Two carriages of a linear axis run as a pair, 85 mm between centres. On each side, one of these parts joins them, keeps that distance and covers the open slot between them.

- Each carriage has a raised land, 39 mm long and 10 mm wide. The facing ends of the lands are to stand 46 mm apart.
- Between them lies a shelf, 3.7 mm below the tops of the lands, with an M3 thread in each carriage, 34 mm apart.
- A flat tooling plate rests on the lands, so nothing may reach their level. It is bolted to both carriages, and ties them when one pulls the other.
- The slot is 11.5 mm wide, and its walls stand still while this part travels. It leaves 0.5 mm beside the lands toward the middle of the axis, and 1 mm on the outer side.
- One carriage pushes the other with up to 5,000 N, shared by two of these parts.
- Dust and small dropped screws must stay out. 3,000 a year.

The length matters most, because it sets the carriages' spacing. The plates are laser cut from 3.04 mm stainless 304, then ground to 46 mm in a stack, so all come out alike.

They push by their ends, not through their screws. The corners are cut back by 0.6 mm, which leaves 8.8 × 3.04 = 26.8 mm² on each end, and 2,500/26.8 = 93 MPa. The weakest section lies across a counterbore: 10 × 3.04 − 6.5 × 1.7 − 3.4 × 1.34 = 14.8 mm², and 2,500/14.8 = 169 MPa, still below the 205 MPa at which 304 may yield. The 3.4 mm screw holes have play, so they do not fight the ends over the spacing.

At 10 mm wide the plate is as wide as the lands and passes through the slot with them. Its top lies 0.66 mm under the tooling. Counterbores, 6.5 mm across and 1.7 mm deep, sink M3 button heads below that top and leave 1.34 mm of metal under each head.

The steel alone does not keep dust out: it stops a dropped M3 screw, but the slot stays open beside it by 0.5 mm on the inner side and 1 mm on the outer. So a felt strip 3 mm high is glued along each long edge after grinding, 1 mm thick on the inner side and 1.5 mm on the outer; the slot's walls squeeze each by 0.5 mm. Both strips are 46 mm long, so that they also close the cut-back corners. The lands leave the same gaps, so the carriages' designer is asked for the same felt, 39 mm long, on both sides of each land; without it dust still gets in there.

The part in build123d (millimetres):

```python
"""Bridge plate."""

from build123d import *

CLEAR = {3: 3.4, 4: 4.5, 5: 5.8}  # clearance hole for each screw size
CARRIAGE_PITCH = 85
LAND_L = 39
LAND_W = 10
BRIDGE_L = CARRIAGE_PITCH - LAND_L  # the plates fill the gap between the lands: they set the pitch, and push by their ends
BRIDGE_T, BRIDGE_SCREW_PITCH, BRIDGE_CBORE_D, BRIDGE_CBORE, BRIDGE_CORNER = 3.04, 34, 6.5, 1.7, 0.6

with BuildPart() as plate:
    with BuildSketch() as outline:
        Rectangle(BRIDGE_L, LAND_W)
        chamfer(outline.vertices(), BRIDGE_CORNER)
    extrude(amount=BRIDGE_T)
    with Locations((0, 0, BRIDGE_T)), GridLocations(BRIDGE_SCREW_PITCH, 0, 2, 1):
        CounterBoreHole(CLEAR[3] / 2, BRIDGE_CBORE_D / 2, BRIDGE_CBORE)

result = plate.part  # the steel alone; felt is glued along its long edges, 1 mm thick on the inner side and 1.5 mm on the outer
```
